The rear bearing of a servo motor must slide along the shaft's axis as the shaft warms, and its housing is aluminium. We need a liner between the two.

From the mouth of the housing's boss, inward: the bore is 62 and 20.4 deep. The boss is free, 75.9 outside, for the first 15 mm; behind that it runs into a thick, stiff floor. The bearing is 52 across and lies from 3 to 18. A wave washer, 51.5 across, fills the last 2.4 mm and pushes with about 140 N. A thin shield, 51 across, turns in the mouth from 1.2 to 2.

The bearing carries 1,020 N across the shaft. The housing reaches about 90 °C, and the liner must not come loose or pinch the bearing. We need 4,000 a year.

Steel expands like the bearing, so the sliding fit changes far less with heat than in bare aluminium, and it wears far less than aluminium. The liner is turned from C45, outside and bore in one holding, then ground on both.

Outside it is 62.1, so it goes in 0.1 tight. From 20 to 90 °C the aluminium grows away by 11.5 × 10⁻⁶ × 62 × 70 = 0.05, and half the grip remains.

The press fit squeezes the bore by about 0.03. It is therefore ground to 52.04, which leaves the bearing about 0.01 to slide in. At 90 °C half the squeeze has gone with half the grip, and the play is nearly 0.03.

Only the first 12 mm grip. The stiff floor would close the bore more than the free boss does, just where the bearing's rear end lies. The nose is therefore relieved to 61.8, and it also leads the liner in.

The length of 20.4 fills the seat. A 1 mm chamfer at the mouth guides the bearing.

The part in build123d (millimetres):

```python
"""Bearing liner.

z runs along the shaft from the motor's mounting face: the mouth of the housing's boss is at z = 128, and inward is +z.
"""

from collections import namedtuple
from build123d import *

LEAD_IN = 0.5  # chamfer of the nose
Bearing = namedtuple("Bearing", "bore d w z")
REAR_BEARING = Bearing(25, 52, 15, 131)  # 6205-2RS
SLEEVE_D, SLEEVE_PRESS, SLEEVE_PLAY = 62, 0.1, 0.04  # steel liner of the floating bearing: it stays tight in running heat, and the bearing slides in its bore as pressed
SLEEVE_NOSE_D, SLEEVE_GRIP_Z, SLEEVE_RAMP = 61.8, 140, 1  # only the free length of the boss grips it: its nose leads it in, and stays clear of the housing's stiff floor
WAVE_GAP = 2.4
REAR_BOSS_Z = 128
WAVE_SEAT_Z = REAR_BEARING.z + REAR_BEARING.w + WAVE_GAP


def half_section(points):
    """A sketch to revolve about z, from corners (diameter, z) or (diameter, z, radius)."""
    with BuildSketch(Plane.XZ) as sketch:
        Polygon(*[(p[0] / 2, p[1]) for p in points], align=None)
        for d, z, radius in (p for p in points if len(p) == 3):
            fillet(sketch.vertices().sort_by_distance((d / 2, z))[0], radius)
    return sketch.sketch


SLEEVE_BORE_D, SLEEVE_OUTSIDE_D = REAR_BEARING.d + SLEEVE_PLAY, SLEEVE_D + SLEEVE_PRESS
SLEEVE_NOSE = [(SLEEVE_NOSE_D - 2 * LEAD_IN, WAVE_SEAT_Z), (SLEEVE_NOSE_D, WAVE_SEAT_Z - LEAD_IN), (SLEEVE_NOSE_D, SLEEVE_GRIP_Z + SLEEVE_RAMP)]
SLEEVE_OUTSIDE = [*SLEEVE_NOSE, (SLEEVE_OUTSIDE_D, SLEEVE_GRIP_Z), (SLEEVE_OUTSIDE_D, REAR_BOSS_Z)]
SLEEVE_BORE = [(SLEEVE_BORE_D + 2, REAR_BOSS_Z), (SLEEVE_BORE_D, REAR_BOSS_Z + 1), (SLEEVE_BORE_D, WAVE_SEAT_Z)]

with BuildPart() as part:
    revolve(half_section(SLEEVE_OUTSIDE + SLEEVE_BORE), Axis.Z)

result = part.part
```
